First length of cooling tube on a vacuum pump's body, soldered to a steel shell 550 mm across. Heights are from the inlet face; angles are counterclockwise seen from the boiler end.
- Start: a socket at −54°, height 92.5 mm. Its 12.8 mm side hole opens clockwise, 9.5 mm off the shell, and the tube stops 6.5 mm from the socket's axis.
- End: at 92.4°, height 191, running clockwise. It meets the next tube, 12.7 × 0.8 mm, over an inner ferrule with a 10.9 mm spigot.
- Two ports, 30 mm across, stand at −71.4° and −90.6°, height 68. The tube must clear them.
- Successive turns may lie at most 75 mm apart, so that the shell between them stays cool.
- Water: 6 L/min, up to 6 bar.
- Longest tube the bender takes: 6 m.
- 60 a year.

Both ends call for 12.7 × 0.8 mm tube, so the choice left is how often it goes round. Just over half a turn would reach the end point, but it would climb about 178 mm a turn. One and a half turns climb 63.5 mm a turn, inside the limit. Another full turn would add 1.8 m of copper that the brief doesn't need.

Soft copper conducts well, winds easily and takes solder; I have it tinned first. At 6 bar its hoop stress is only 0.6 × 11.1 / 1.6 = 4 MPa.

The socket holds the tube 3 mm further out than the shell does. A single 14° bend of 26 mm radius and a short straight bring it down onto the surface. The first turn passes nearly 4 mm clear of the ports. The whole length is 2.8 m.

The model, in build123d:

```python
"""First coil."""

from itertools import pairwise
from math import ceil, cos, degrees, radians, sin, sqrt, tan, tau
from build123d import *

WATER_A = -54
R_OUT = 275
TUBE_D = 12.7
TUBE_WALL = 0.8
TUBE_BEND = 26
SOLDER = 0.1
LIFT = TUBE_D / 2 + SOLDER
COIL_A, COIL_Z = -68, 92.5
WIDE, CLOSE = 63.5, 38.1
COIL = [[(560, WIDE)], [(1080, WIDE)], [(1080, WIDE)], [(208, WIDE), (872, CLOSE)], [(1080, CLOSE)], [(568, CLOSE), (90, 5), (96, 107.9)]]
SPLICE_A = 0.43
LINK_L = 38
LINK_X = 218
SOCKET_CROSS = 9.5
TUBE_STOP = 6.5
CUT = Mode.SUBTRACT


def polar(r, angle, z=0):
    return Vector(r, 0, z).rotate(Axis.Z, angle)


class Run:
    """A tube's centre line, as feeds, turns and bends."""

    def __init__(self, start, aim, toward):
        self.at, self.heading = start, (aim - start).normalized()
        self.toward = self.across(toward - start)
        self.start, self.moves, self.edges = Plane(self.at, self.toward, self.heading), [], []

    def across(self, way):
        return (way - self.heading * way.dot(self.heading)).normalized()

    def feed(self, length):
        self.moves.append(("FEED", length))
        self.edges.append(Edge.make_line(self.at, end := self.at + self.heading * length))
        self.at = end

    def turn(self, point):
        toward = self.across(point - self.at)
        self.moves.append(("TURN", self.toward.get_signed_angle(toward, self.heading)))
        self.toward = toward

    def ahead(self, angle, r, pitch=0):
        """Place, heading and the way to the axis, so many degrees into a bend."""
        normal = self.heading.cross(self.toward)
        heading, toward = (v.rotate(Axis((0, 0, 0), normal), angle) for v in (self.heading, self.toward))
        return self.at + (self.toward - toward) * r + normal * pitch * angle / 360, heading, toward

    def bend(self, angle, r):
        self.moves.append(("BEND", angle, r))
        self.edges.append(Edge.make_tangent_arc(self.at, self.heading, self.ahead(angle, r)[0]))
        self.at, self.heading, self.toward = self.ahead(angle, r)

    def station(self, angle, r, pitch):
        place, heading, toward = self.ahead(angle, r, pitch)
        return place, (heading * tau * r + heading.cross(toward) * pitch).normalized()

    def wind(self, centre, *helices, ends=False):
        """Helices of (degrees, radius, pitch), drawn as pairs of tangent arcs."""
        self.turn(centre)
        stations = [(self.at, self.heading) if self.edges else self.station(0, *helices[0][1:])]
        for angle, r, pitch in helices:
            self.moves.append(("BEND", angle, r, pitch))
            blend, n = degrees(TUBE_D / r), ceil(angle / 100)
            stations += [self.station(blend + (angle - 2 * blend) * k / n, r, pitch) for k in range(n + 1)]
            self.at, self.heading, self.toward = self.ahead(angle, r, pitch)
        stations.append(self.station(0, r, pitch) if ends else (self.at, self.heading))
        for (a, u), (b, v) in pairwise(stations):
            chord, along = (b - a).length, (b - a).dot(u + v)
            middle = (a + b + (u - v) * chord**2 / (along + sqrt(along**2 + 2 * (1 - u.dot(v)) * chord**2))) / 2
            self.edges += [first := Edge.make_tangent_arc(a, u, middle), Edge.make_tangent_arc(middle, first % 1, b)]

    def lead(self, *points, r=TUBE_BEND):
        """Round each corner to the last point."""
        for corner, after in pairwise(points):
            angle = self.heading.get_angle(after - corner)
            self.feed((corner - self.at).length - r * tan(radians(angle / 2)))
            self.turn(after)
            self.bend(angle, r)
        self.feed((points[-1] - self.at).length)

    def tube(self, d=TUBE_D, wall=TUBE_WALL):
        with BuildPart() as p:
            with BuildSketch(Plane(self.start.origin, self.start.x_dir, self.edges[0] % 0)):
                Circle(d / 2)
                Circle(d / 2 - wall, mode=CUT)
            sweep(path=Wire(self.edges))
        return p.part


def socket_on(centre, r, angle, z, coil_r, coil_a, coil_z):
    """A water socket on a wall of radius r: its place, the tube's end in it, and the corner on the coil's tangent."""
    apart = radians(angle - coil_a)
    corner = centre + polar(coil_r, coil_a, coil_z) + polar((r + SOCKET_CROSS - coil_r * cos(apart)) / sin(apart), coil_a + 90)
    cross = centre + polar(r + SOCKET_CROSS, angle, z)
    side = (corner - cross).normalized()
    return Plane(centre + polar(r, angle, z), side, polar(1, angle)).location, cross + side * TUBE_STOP, corner


COIL_R = R_OUT + LIFT
WATER_IN = socket_on(Vector(), R_OUT, WATER_A, COIL_Z, COIL_R, COIL_A, COIL_Z)


def coil_run(k):
    """Length k of the body coil: the first leaves the inlet socket, the last points along the foreline."""
    before, last = sum(COIL[:k], []), k == len(COIL) - 1
    angle, z = COIL_A - sum(a for a, _ in before), COIL_Z + sum(a * pitch / 360 for a, pitch in before)
    (_, end, corner), first, centre = WATER_IN, polar(COIL_R, angle, z), Vector(0, 0, z)
    run = Run(first, first + polar(1, angle - 90), centre) if k else Run(end, corner, first)
    if not k:
        run.lead(corner, first)
    cuts = [0] * (len(COIL[k]) - 1) + [0 if last else SPLICE_A]  # room for the ferrule's collar
    run.wind(centre, *[(a - cut, COIL_R, -pitch) for (a, pitch), cut in zip(COIL[k], cuts)], ends=not last)
    if last:
        corner = run.at + run.heading * LINK_L
        run.lead(corner, Vector(LINK_X, corner.Y, corner.Z))
    return run


result = coil_run(0).tube()
```
